Reed switches sit on an air cylinder's barrel and must be set along it. This bracket holds one switch to the nearest tie rod. Seen along the cylinder, x is the tangent at the switch and y points outward from the cylinder's axis.

- Barrel: radius 75 mm.
- Tie rod: 14.3 mm diameter, centre at x 34.3, y 80.7 mm.
- Switch: fills x −9 to +9 mm.
- A strap, 12 mm wide, crosses the switch at y 88 mm and lies on the bracket as far as x 22.5 mm. An M4 × 10 screw at x 17 mm clamps it.
- The bracket slides along the rod, then locks by hand tools from the side away from the switch.
- Some switches sit on the other side of their rod, so it must work either way up.
- Load: a 20 g switch and tugs on its lead.
- 360 a year.

One outline, 14 mm high, does everything, so the bracket is milled from 6061-T6 with two cross holes. A moulding tool isn't worth it for 360 small blocks.

The 14.5 mm hole slides on the 14.3 mm rod. An M4 thread from the far side meets it at its centre line, and a set screw there locks the bracket. The wall is 5.75 mm thick at that point to give the screw thread; front and back have 3.75 mm.

An arm runs from the rod to x 9.2 mm, 0.2 mm from the switch, and steadies it sideways. Its inner face slopes to stay about 1.5 mm off the barrel. Its outer face is at y 88 mm, level with the strap's seat on the switch, and has the strap's M4 thread right through. A 3.5 mm radius joins this face to the thicker block beyond the strap's end.

The piece is the same from above and below, so turning it over makes the opposite hand.

The part in build123d (millimetres):

```python
"""Switch bracket."""

from math import cos, radians, sin
from build123d import *

BARREL_D = 150
TIE_SPACING = 124
SWITCH_W = 18
SWITCH_T = 13
SWITCH_ANGLE = 23
BRACKET_H, BRACKET_BORE, BRACKET_WALL, STRAP_SCREW_X = 14, 14.5, 11, 17
STRAP_END = 22.5
BARREL_R = BARREL_D / 2
SWITCH_BACK = BARREL_R + SWITCH_T
TIE_R = TIE_SPACING / 2 / cos(radians(45))
BRACKET_X, BRACKET_Y = TIE_R * sin(radians(SWITCH_ANGLE)), TIE_R * cos(radians(SWITCH_ANGLE))


def drilled(d, depth):
    Cylinder(d / 2, depth, align=(Align.CENTER, Align.CENTER, Align.MAX), mode=Mode.SUBTRACT)


def bracket_outline():
    near, far = SWITCH_W / 2 + 0.2, BRACKET_X + BRACKET_WALL + 2
    back, front = BRACKET_Y + BRACKET_WALL, BRACKET_Y - BRACKET_WALL
    with BuildSketch() as outline:
        Polygon((near, BARREL_R + 2), (BRACKET_X, front), (far, front), (far, back), (STRAP_END + 5, back),
                (STRAP_END + 2, SWITCH_BACK), (near, SWITCH_BACK), align=None)
        fillet(outline.vertices().sort_by_distance((STRAP_END, SWITCH_BACK))[0], 3.5)
    return outline.sketch


BRACKET_SCREW = Pos(STRAP_SCREW_X, SWITCH_BACK, 0) * Rot(-90, 0, 0)
BRACKET_SET_SCREW = Pos(BRACKET_X, BRACKET_Y, 0) * Rot(0, 90, 0)

with BuildPart() as bracket:
    extrude(bracket_outline(), BRACKET_H / 2, both=True)
    with Locations((BRACKET_X, BRACKET_Y)):
        Hole(BRACKET_BORE / 2)
    with Locations(BRACKET_SCREW, BRACKET_SET_SCREW * Pos(0, 0, 2 * BRACKET_WALL)):
        drilled(4, 2 * BRACKET_WALL)  # M4, through

result = bracket.part
```
